Front end of a 400 W servo motor: it carries the rotor's front bearing and bolts the motor to a gear unit. Datum is the mounting face, on the shaft's axis; distances run into the motor.

- Gear unit: 60 mm square face, 50 mm pilot bore 3.5 deep, M4 threads on a 70 circle at 45°. Screws come from the motor's side. The two shafts are joined rigidly, so the bearing must run true to the pilot.
- Bearing: 15 x 35 x 11, at 1.5 to 12.5. It locates the rotor both ways. The shaft behind it is 19 mm.
- Frame: starts at 18.5, bore 53. Its outside is 60 mm across, with ribs 9.5 to 13.7 mm each side of the middle.
- Four M3 tie screws at (±12.5, ±27) pull the motor together from this end.
- Winding: comes forward to 18, between radii 16 and 24.

Peak torque is 3.8 N m. Dust and spray outside. 2,000 a year.

The pilot and the bearing seat decide how true the two shafts run, so both are turned from the front in one holding. The pilot is 0.015 mm under 50. The 35 mm seat ends at a shoulder, and a circlip in front of the bearing holds it the other way.

The rest is a thin shell, die-cast in A380: a 6 mm flange, a floor that is 5.5 mm thick with the pilot in front of it, and a bearing boss with a 3 mm wall. Four ribs run from the boss to the outer wall, in line with the flange screws. The boss ends 3 mm short of the winding. A 28 mm hole lets the 19 mm shaft through.

The tie screws' heads would stop the flange from lying flat, so they sit in notches 3.8 mm deep, 0.8 below the face. At the back a 2 mm register enters the frame's bore. The outside follows the frame, less the die's draft.

The model, in CadQuery:

```python
"""Front bracket."""

import math
import cadquery as cq

CLEAR = {2: 2.4, 3: 3.4, 4: 4.5, 5: 5.5, 6: 6.6}  # ISO 273 medium
FRONT_BEARING = (15, 35, 11)  # 6202
BORE_CLIP = {35: (37, 1.6, 1.5), 42: (44.5, 1.85, 1.75)}  # DIN 472: groove diameter, groove width, circlip thickness
H6 = 0.01
CLOSE = 0.015  # under size in the pilots that line the motor's shaft up with the input shaft
LEAD_IN, SMALL_LEAD_IN = 0.5, 0.3
DIE_DRAFT = 1
CORE_DRAFT = 3
FLANGE_W, FLANGE_T, FLANGE_R, BOLT_CIRCLE_D = 60, 6, 3, 70
MOTOR_PILOT_D = 50
MOTOR_PILOT_H = 3
BODY_R, FLANK_OFFSET, RIB_IN, RIB_OUT = 30, 3.5, 9.5, 13.7
FRONT_L = 18.5
TIE_X = 12.5
TIE_Y = 27
NOTCH_W = 6.5
NOTCH_DEPTH = 3.8
NOTCH_PAD_W, NOTCH_PAD_T = 18.5, 7.5
REGISTER_H, FRONT_REGISTER_D, BRACKET_ROOM_D, BEARING_WALL = 2, 53, 50.5, 3
FRONT_SEAT, FRONT_FLOOR, FRONT_STOP_T, FRONT_HOLE_D, WEB_RIB_T = 1.5, 2.5, 2.5, 28, 2.5
FRONT_STOP = FRONT_SEAT + FRONT_BEARING[2]
FRONT_GROOVE = FRONT_SEAT - BORE_CLIP[FRONT_BEARING[1]][2]


def polar(radius, angle, centre=(0, 0)):
    return centre[0] + radius * math.cos(math.radians(angle)), centre[1] + radius * math.sin(math.radians(angle))


def corners(x, y):
    return [(x, y), (-x, y), (-x, -y), (x, -y)]


def slope(angle):
    return math.tan(math.radians(angle))


MOTOR_HOLES = [polar(BOLT_CIRCLE_D / 2, 45 + 90 * k) for k in range(4)]
TIE_HOLES = corners(TIE_X, TIE_Y)


def turned(points):
    """A turned solid from (diameter, z) points."""
    outline = [(d / 2, z) for d, z in points]
    return cq.Workplane("XZ").polyline(outline).close().revolve(360, (0, 0, 0), (0, 1, 0))


def flank_tangent(radius, rib_out):
    """Where the straight side of a rib runs into the round flank."""
    lean = math.atan2(radius, rib_out + FLANK_OFFSET) - math.acos((radius + FLANK_OFFSET) / math.hypot(radius, rib_out + FLANK_OFFSET))
    return polar(radius + FLANK_OFFSET, math.degrees(lean), (-FLANK_OFFSET, 0))


def motor_section(z, drop):
    """The motor's section at z, where the draft has taken drop off each side: round, with two ribs above and two below."""
    radius, rib_in, rib_out = BODY_R - drop, RIB_IN + drop, RIB_OUT - drop
    foot, (x, y) = math.sqrt(radius**2 - rib_in**2), flank_tangent(radius, rib_out)
    section = cq.Workplane("XY", origin=(0, 0, z)).moveTo(x, -y)
    for s in (1, -1):
        section = (
            section.threePointArc((s * radius, 0), (s * x, s * y))
            .lineTo(s * rib_out, s * radius)
            .lineTo(s * rib_in, s * radius)
            .lineTo(s * rib_in, s * foot)
            .threePointArc((0, s * radius), (-s * rib_in, s * foot))
            .lineTo(-s * rib_in, s * radius)
            .lineTo(-s * rib_out, s * radius)
            .lineTo(-s * x, s * y)
        )
    return section.close().val()


def bracket_room(mouth, boss_top, floor, boss_d):
    """The cored room of a motor bracket, round its bearing boss."""
    lean = slope(CORE_DRAFT) / 2
    outer, inner = BRACKET_ROOM_D - 2 * lean * abs(floor - mouth), boss_d + 2 * lean * abs(floor - boss_top)
    room = turned([(0, mouth), (BRACKET_ROOM_D, mouth), (outer, floor), (inner, floor), (boss_d, boss_top), (0, boss_top)])
    return room.faces("<Z").edges().fillet(1)


def turned_register(diameter, z, height):
    """A pilot on the face at z, with its lead-in."""
    d = diameter - CLOSE
    tip = z + height
    return turned([(0, tip), (d - 2 * SMALL_LEAD_IN, tip), (d, tip - math.copysign(SMALL_LEAD_IN, height)), (d, z), (0, z)])


def front_casting():
    boss_top = FRONT_STOP + FRONT_STOP_T
    flange = cq.Sketch().rect(FLANGE_W + 0.4, FLANGE_W + 0.4).vertices().fillet(FLANGE_R)
    body = cq.Solid.makeLoft(
        [motor_section(FLANGE_T - 1, 0), motor_section(FRONT_L, (FRONT_L - FLANGE_T + 1) * slope(DIE_DRAFT))], True
    )
    pad_x = (NOTCH_PAD_W + TIE_X) / 2
    pads = (
        cq.Workplane("XY", origin=(0, 0, FLANGE_T - 0.5))
        .pushPoints([(-pad_x, 0), (pad_x, 0)])
        .rect(NOTCH_PAD_W - TIE_X, FLANGE_W)
        .extrude(NOTCH_PAD_T - FLANGE_T + 0.5, taper=CORE_DRAFT)
    )
    room = bracket_room(FRONT_L + REGISTER_H, boss_top, FRONT_FLOOR, FRONT_BEARING[1] + 2 * BEARING_WALL)
    for turn in (45, 135):
        web = (
            cq.Workplane("XY", origin=(0, 0, FRONT_FLOOR - 1))
            .rect(FLANGE_W, WEB_RIB_T + 1)
            .extrude(boss_top - FRONT_FLOOR, taper=CORE_DRAFT)
            .rotate((0, 0, 0), (0, 0, 1), turn)
        )
        room = room.cut(web)
    return (
        cq.Workplane("XY")
        .placeSketch(flange)
        .extrude(FLANGE_T, taper=DIE_DRAFT)
        .union(body)
        .union(pads)
        .union(turned_register(MOTOR_PILOT_D, 0, -MOTOR_PILOT_H))
        .union(turned_register(FRONT_REGISTER_D, FRONT_L, REGISTER_H))
        .cut(room)
    )


# bearing seat with its lead-in, circlip groove and shaft hole
seat_d = FRONT_BEARING[1] + H6
groove_d, groove_w, _ = BORE_CLIP[FRONT_BEARING[1]]
bearing_bore = turned([
    (0, -MOTOR_PILOT_H),
    (seat_d + 2 * LEAD_IN, -MOTOR_PILOT_H),
    (seat_d, -MOTOR_PILOT_H + LEAD_IN),
    (seat_d, FRONT_GROOVE),
    (groove_d, FRONT_GROOVE),
    (groove_d, FRONT_GROOVE + groove_w),
    (seat_d, FRONT_GROOVE + groove_w),
    (seat_d, FRONT_STOP),
    (FRONT_HOLE_D, FRONT_STOP),
    (FRONT_HOLE_D, FRONT_STOP + FRONT_STOP_T),
    (0, FRONT_STOP + FRONT_STOP_T),
])

motor_holes = cq.Workplane("XY").pushPoints(MOTOR_HOLES).circle(CLEAR[4] / 2).extrude(FLANGE_T)
tie_holes = cq.Workplane("XY").pushPoints(TIE_HOLES).circle(CLEAR[3] / 2).extrude(FRONT_L)
notches = (
    cq.Workplane("XY")
    .pushPoints([(x, y + math.copysign(NOTCH_W / 2, y)) for x, y in TIE_HOLES])
    .slot2D(2 * NOTCH_W, NOTCH_W, 90)
    .extrude(NOTCH_DEPTH)
)

result = front_casting().cut(bearing_bore).cut(motor_holes).cut(tie_holes).cut(notches)
```
